Two of these uprights carry the cooking top and the heater of a table grill. Datum: table top, middle of the grill; the values are for the +x side, and the other bracket is turned by 180°.

- Stands on a flat tray at z 71, held by 3.5 mm screws at x 98, y ±72.
- Pans slide past on both sides, up to x 91 and from x 109, with rims at z 83 when pushed home. They are drawn out 5.5° uphill, so beside the upright their rims reach about z 89.
- Carries two rails with undersides at z 115, by 3 mm rivets at x 104, y ±92.5. The rails' inner edges, at y ±83 to ±84.2, are turned down to z 111. Worst load: 53 N down at one rivet.
- Holds four heater runs parallel to x: tube 6.6 mm, axes at z 108.5, y ±26 and ±78. At one of the two brackets, the inner two are straight only from x 110 to 140. The tube is lowered in from above, must not lift out, and its outer runs move outward by 0.8 mm when hot.
- The tube reaches about 725 °C.
- 120,000 a year.

The pans leave a gap that ends at x 109, yet the heater can only be gripped beyond x 110. So the upright is cranked: its lower web stands at x 105, and above the pans' rims it steps out by 7 mm to x 112.

Heat and volume point to 1.2 mm stainless 430, stamped and bent in a progressive die. One web spans the full width, with a foot turned inward for the screws and two ears, 12 mm wide, for the rails. The web just below an ear is also 12 mm wide and sees the most, 53 N x 8 mm / 2.88 mm³ = 147 MPa; the steel yields at about 210 MPa at 200 °C.

The inner runs lie in notches with claws 1.8 mm wide, bent over the tube at assembly. They leave 0.5 mm of play, so the tube can slide as it grows. The outer runs rest in open slots 9.6 mm wide with round ends. On the slot's floor the tube can move 1 mm either way before it starts to climb, enough for its 0.8 mm.

The part in CadQuery (millimetres):

```python
"""Bracket. closed: with its claws bent over the heater; else as stamped."""

from math import cos, radians, sin
import cadquery as cq

SIDES = (-1, 1)
TOWER_Y = 72
TRAY_Z = 71
SCREW_HOLE = 4.2
RIVET_HOLE = 3.1
STRIP_T, BEND_R = 1.2, 1.2
WEB_X, CRANK, CRANK_Z, FOOT_X, FOOT_Y, SCREW_X = 105, 7, 90, 92.5, 83, 98
EAR_X, EAR_Y, EAR_W, SHOULDER_Z = 97, 98, 12, 103
RAIL_Z = 115
RAIL_RIVET_X, RAIL_RIVET_Y = 104, 92.5
CLAW_W, CLAW_ANGLE, CLAW_PLAY = 1.8, 55, 0.5  # closed over the two inner runs, which slide in them
RUN_SLOT = 9.6  # the outer runs lie in open slots, and move out by 0.8 as they warm
TUBE_D = 6.6
HEATER_Z = 108.5
RUN_PITCH = 52
RUN_YS = [(k - 1.5) * RUN_PITCH for k in range(4)]
BRACKET_LINE = [(FOOT_X, TRAY_Z + STRIP_T / 2), (WEB_X, TRAY_Z + STRIP_T / 2), (WEB_X, CRANK_Z), (WEB_X + CRANK, CRANK_Z),
                (WEB_X + CRANK, RAIL_Z - STRIP_T / 2), (EAR_X, RAIL_Z - STRIP_T / 2)]
SLANT_Z = CRANK_Z + 3
NOTCH_R, NOTCH_Z = TUBE_D / 2 + CLAW_PLAY, HEATER_Z + CLAW_PLAY
INNER_RUNS, OUTER_RUNS = RUN_YS[1:3], RUN_YS[::3]
CLAW_L = radians(CLAW_ANGLE) * (NOTCH_R + CLAW_W / 2)

closed = True

# The two sides of the strip, half its thickness to the left and right of its middle line
to_left = [(0, 1), (-1, 1), (-1, 1), (-1, 1), (-1, -1), (0, -1)]
left = [(x + i * STRIP_T / 2, z + k * STRIP_T / 2) for (x, z), (i, k) in zip(BRACKET_LINE, to_left)]
right = [(x - i * STRIP_T / 2, z - k * STRIP_T / 2) for (x, z), (i, k) in zip(BRACKET_LINE, to_left)]
bracket = cq.Workplane("XZ").polyline(left + right[::-1]).close().extrude(EAR_Y, both=True)

# The strip turns left at each bend but the second
inside = [left[1], right[2], left[3], left[4]]
outside = [right[1], left[2], right[3], right[4]]
for corners, radius in ((inside, BEND_R), (outside, BEND_R + STRIP_T)):
    for x, z in corners:
        bracket = bracket.edges(cq.selectors.NearestToPointSelector((x, 0, z))).fillet(radius)

half = [(FOOT_Y, TRAY_Z), (FOOT_Y, SLANT_Z), (EAR_Y, SHOULDER_Z), (EAR_Y, RAIL_Z), (EAR_Y - EAR_W, RAIL_Z), (EAR_Y - EAR_W, NOTCH_Z)]
outline = cq.Workplane("YZ").polyline(half + [(-y, z) for y, z in reversed(half)]).close().extrude(2 * WEB_X)
bracket = bracket.intersect(outline)

web = cq.Workplane("YZ", origin=(WEB_X + CRANK - STRIP_T / 2, 0, 0))
claw_r = NOTCH_R + CLAW_W
middle, end = radians(CLAW_ANGLE / 2), radians(CLAW_ANGLE)
for y in INNER_RUNS:
    for j in SIDES:
        if closed:
            claw = (
                web.moveTo(y, NOTCH_Z)
                .lineTo(y + j * claw_r, NOTCH_Z)
                .threePointArc(
                    (y + j * claw_r * cos(middle), NOTCH_Z + claw_r * sin(middle)),
                    (y + j * claw_r * cos(end), NOTCH_Z + claw_r * sin(end)),
                )
                .close()
                .extrude(STRIP_T)
            )
        else:
            claw = (
                web.moveTo(y + j * (NOTCH_R + CLAW_W / 2), NOTCH_Z + CLAW_L / 2)
                .rect(CLAW_W, CLAW_L)
                .extrude(STRIP_T)
            )
        bracket = bracket.union(claw)

notches = (
    web.transformed(rotate=(0, 0, 90))
    .pushPoints([(NOTCH_Z, -y) for y in INNER_RUNS])
    .circle(NOTCH_R)
    .extrude(STRIP_T)
)
slots = web.pushPoints([(y, NOTCH_Z) for y in OUTER_RUNS]).slot2D(RUN_SLOT, 2 * NOTCH_R).extrude(STRIP_T)
bracket = bracket.cut(notches).cut(slots)

for d, x, y, z in ((RIVET_HOLE, RAIL_RIVET_X, RAIL_RIVET_Y, RAIL_Z), (SCREW_HOLE, SCREW_X, TOWER_Y, TRAY_Z)):
    holes = (
        cq.Workplane("XY", origin=(0, 0, z))
        .pushPoints([(x, j * y) for j in SIDES])
        .circle(d / 2)
        .extrude(5, both=True)
    )
    bracket = bracket.cut(holes)

result = bracket
```
